Splash and dust must not enter a robot joint under its plastic cap. A seal is needed between cap and housing.

- The seam is flat and slopes 15°, rising toward +x. Sizes here are seen along the joint's axis.
- Outline: a 70 mm radius about the axis, drawn out by tangents round two 23 mm radii centred at x 48.5, y ±19 mm.
- The cap's edge is 2.5 mm thick and follows that outline.
- Three screw bosses, 8.4 mm across, stand at 67 mm radius and ±33°, and at 64.5 mm and 180°.
- A 5 mm collar on each boss reaches the housing and fixes the gap at 1 mm.
- The cap is taken off for service and put back, and it should not bow between its three M3 screws.
- IP54, oil mist. 800 a year, two for each arm.

With three small screws round a long seam, the seal has to yield under little force. Solid rubber would bow the cap, so I use closed-cell nitrile foam, 1.5 mm thick. The 1 mm gap squeezes it by a third.

It is cut from sheet by water jet, which needs no tool. A laser won't do: most nitrile foam is blended with PVC, which gives off hydrogen chloride as it burns. Because the seam slopes, the flat shape is longer than its plan view: every x is divided by cos 15°, a stretch of 3.5%.

The band is 2.8 mm wide, 0.3 mm more than the cap's edge, so that the edge lies on foam all round. The outer edge has the outline's own lines and radii and the inner edge runs 2.8 mm inside it, both then stretched in x. Plain arcs through points 15° apart would miss the cap's edge in part at the nose: they would stand 1 mm outside the outline at y ±10 mm and fall 1 mm inside it at the two 23 mm corners. At the bosses the band widens to a 4.5 mm radius, just beyond the plastic.

Three 5.4 mm holes clear the collars by 0.2 mm a side across the slope. Along it the collars lean 15° to the sheet and press into the foam by under 0.2 mm, to which it yields. The collars, and not the foam, then take the screws' force.

CAD program (CadQuery, mm):

```python
"""Large cap gasket."""

import math
import cadquery as cq

EDGE = 0.3  # foam beyond the cap's edge and bosses
SEAM_SLOPE = 15  # the cap's seam rises toward the branch
GASKET_T = 1.5
STOP_WALL = 0.8  # collars round a cap's screws, which stand on the housing

r = 70  # barrel
nose = 71.5  # the barrel's outline reaches this far over the branch
nose_r = 23
nose_y = 19
cap_wall = 2.5
cap_screw_r = (67, 64.5)  # the two at the nose, the one at the back
cap_screw_angle = 33
clear = 3.4  # M3
counterbore = 6

cap_boss_r = counterbore / 2 + 1.2
cap_stop_r = clear / 2 + STOP_WALL


def polar(r, angle):
    return r * math.cos(math.radians(angle)), r * math.sin(math.radians(angle))


def nosed_arcs():
    """The arcs in the outline of housing and cap, seen along the axis: centre, radius, start and sweep. The two at the nose come first, then the back in nine pieces."""
    x = nose - nose_r
    leave = math.degrees(math.atan2(nose_y, x) + math.acos((r - nose_r) / math.hypot(x, nose_y)))
    back = (360 - 2 * leave) / 9
    return [((x, -nose_y), nose_r, -leave, leave), ((x, nose_y), nose_r, 0, leave), *[((0, 0), r, leave + k * back, back) for k in range(9)]]


def cap_spots():
    at_nose, at_back = cap_screw_r
    return [polar(at_nose, cap_screw_angle), polar(at_back, 180), polar(at_nose, -cap_screw_angle)]


stretch = math.hypot(1, math.tan(math.radians(SEAM_SLOPE)))
spots = [(x * stretch, y) for x, y in cap_spots()]


def rim(inset):
    """That outline, or a line so far inside it, stretched along the slope."""
    arcs = [[((x + across) * stretch, y + along) for across, along in (polar(r - inset, start + sweep * part) for part in (0, 0.5, 1))]
            for (x, y), r, start, sweep in nosed_arcs()]
    outline = cq.Workplane("XY").moveTo(*arcs[0][0])
    for k, (start, middle, end) in enumerate(arcs):
        if k in (1, 2):  # the straight lines across the nose and on one of its sides
            outline = outline.lineTo(*start)
        outline = outline.threePointArc(middle, end)  # within 0.02 of the stretched arc
    return outline.close()


bosses = cq.Workplane("XY").pushPoints(spots).circle(cap_boss_r + EDGE).extrude(GASKET_T)
opening = rim(cap_wall + EDGE).extrude(GASKET_T).cut(bosses)
holes = cq.Workplane("XY").pushPoints(spots).circle(cap_stop_r + 0.2).extrude(GASKET_T)

gasket = rim(0).extrude(GASKET_T).cut(opening).cut(holes)

result = gasket
```
